Under a pool robot, the charging socket needs a cover that wet fingers can pull out and that can't be lost. From the mouth of the socket's round collar, which faces down: the bore is 15.2 mm at the mouth and 15 mm at its end, 7.5 mm in, and the socket itself takes up the last 2 mm; the collar is 19.8 mm across. A post 22 mm to one side ends level with the mouth and carries a stud, 5 mm across and 1.6 mm long, for a screw and a 9 mm washer. On the other side 35 mm are free, and the cover may hang at most 3 mm below the mouth. The cover sees chlorinated water at 0.2 bar; 30,000 are made a year.

Seal, grip and tether all want a soft material, so they are one silicone pressing on a 2 mm flat, which keeps within the 3 mm below the collar.

The plug is a hollow ring with a 1.4 mm wall, which gives as it enters. Only a bead, 15.5 mm across and 2 mm wide, touches the bore, with about 0.2 mm of squeeze a side. A plug that was tight over its full length would be hard to pull. It goes in 4.5 mm and stops 1 mm short of the socket. Its tip is narrower, to find the bore, and the water's pressure pushes it inward.

The flat is 19.8 mm across, like the collar. A flap 13 mm wide reaches 24 mm from the centre for a finger. The tether is 4 mm wide, with a 4.94 mm eye that grips the stud; the washer stops on the 1.6 mm stud and squeezes the eye by a fifth.

CAD program (FreeCAD, mm):

```python
"""Socket cap. A hollow plug on a flat: the pull flap one way, the tether with its eye the other."""

import math

import FreeCAD as App
import Part
from FreeCAD import Vector

RIB = 2.4
FLAP_COLLAR_D = 5
CAP_BORE = 15
CAP_T = 2
CAP_PLUG = 4.5
CAP_SQUEEZE = 0.2
CAP_FLAP_W = 13
CAP_FLAP_L = 24
TETHER_W = 4
TETHER_L = 22


def arc(start, through, end):
    return Part.Arc(Vector(*start), Vector(*through), Vector(*end)).toShape()


def line(start, end):
    return Part.LineSegment(Vector(*start), Vector(*end)).toShape()


r, bead = CAP_BORE / 2, CAP_BORE / 2 + 0.05 + CAP_SQUEEZE
rim = r + RIB
eye = FLAP_COLLAR_D / 2 + 2.2
flap_x, tether_x = CAP_FLAP_W / 2, TETHER_W / 2

# Where the flap and the tether leave the rim, and where the tether meets its eye
flap_root = math.sqrt(rim**2 - flap_x**2)
flap_end = CAP_FLAP_L - flap_x
tether_root = -math.sqrt(rim**2 - tether_x**2)
tether_end = -TETHER_L + math.sqrt(eye**2 - tether_x**2)

flat = Part.Face(Part.Wire([
    line((flap_x, flap_root, 0), (flap_x, flap_end, 0)),
    arc((flap_x, flap_end, 0), (0, CAP_FLAP_L, 0), (-flap_x, flap_end, 0)),
    line((-flap_x, flap_end, 0), (-flap_x, flap_root, 0)),
    arc((-flap_x, flap_root, 0), (-rim, 0, 0), (-tether_x, tether_root, 0)),
    line((-tether_x, tether_root, 0), (-tether_x, tether_end, 0)),
    arc((-tether_x, tether_end, 0), (0, -TETHER_L - eye, 0), (tether_x, tether_end, 0)),
    line((tether_x, tether_end, 0), (tether_x, tether_root, 0)),
    arc((tether_x, tether_root, 0), (rim, 0, 0), (flap_x, flap_root, 0)),
])).extrude(Vector(0, 0, -CAP_T))
flat = flat.cut(Part.makeCylinder((FLAP_COLLAR_D - 0.06) / 2, CAP_T + 2, Vector(0, -TETHER_L, -CAP_T - 1)))

profile = [(r - 1.4, 0), (r, 0), (bead, 1.3), (bead, 3.3), (r - 0.5, CAP_PLUG), (r - 1.4, CAP_PLUG)]
plug = Part.Face(Part.makePolygon([Vector(x, 0, z) for x, z in profile + profile[:1]]))
plug = plug.revolve(Vector(0, 0, 0), Vector(0, 0, 1), 360)

result = flat.fuse(plug).removeSplitter()
Part.show(result)
```
